Hold a 7 mm corrugated conduit down in a groove along an aluminium profile, at any place along it and without drilling. Four per machine makes 1,600 a year.

The groove is undercut: 8.8 wide at the mouth's sharp corners, 10.6 at the floor and 2.2 deep. Its lips are rounded 0.4, which leaves 9.2 between them. Along each edge runs a bead 2 wide and 0.8 high, with 10.2 between the two. The conduit rests on the floor, so its axis is 1.3 above the mouth. Above the profile there is 8 mm of room.

The conduit is light, but it is tugged as the machine moves, many times a minute. The clip must not cut into it or slide along. It must go in by hand and come out again for service. Expect dust and damp hands.

The groove's lips can hold a spring from inside, so the clip is one piece of 0.8 mm stainless spring wire bent into an arch. It needs no coating and no screw.

The arch follows the conduit at a centreline radius of 3.87. Its inside is thus 0.03 tighter than the 3.5 of the conduit, enough to grip the ribs without flattening them.

Below the arch two straight legs, 3.9 long, splay out by 14°. At their ends they are 10.2 wide over the wire, against 9.2 between the groove's lips, so they cannot lift straight out. Just inside the lips they stand about 0.2 a side wider than the groove. They therefore stay sprung against its walls, which stops the clip sliding.

To fit it, one leg is hooked under its lip first and the other pressed in after it. The arch stands 5.6 above the profile. Between the beads the legs are at most 9.5 wide, which leaves almost 0.4 a side.

The model, in CadQuery:

```python
"""Conduit clip."""

import math
import cadquery as cq

CONDUIT_D = 7
CLIP_WIRE = 0.8
CLIP_SPLAY = 14
CLIP_R, CLIP_LEG = (CONDUIT_D + CLIP_WIRE) / 2 - 0.03, 3.9


def clip_points():
    """Foot and shoulder of the clip's +X leg, about the conduit's axis."""
    a = math.radians(CLIP_SPLAY)
    shoulder = cq.Vector(CLIP_R * math.cos(a), CLIP_R * math.sin(a))
    return shoulder + cq.Vector(math.sin(a), -math.cos(a)) * CLIP_LEG, shoulder


foot, shoulder = clip_points()
wire = (
    cq.Workplane("XY")
    .moveTo(foot.x, foot.y)
    .lineTo(shoulder.x, shoulder.y)
    .threePointArc((0, CLIP_R), (-shoulder.x, shoulder.y))
    .lineTo(-foot.x, foot.y)
)
clip = (
    cq.Workplane(cq.Plane(origin=foot, xDir=(0, 0, 1), normal=shoulder - foot))
    .circle(CLIP_WIRE / 2)
    .sweep(wire)
)

result = clip
```
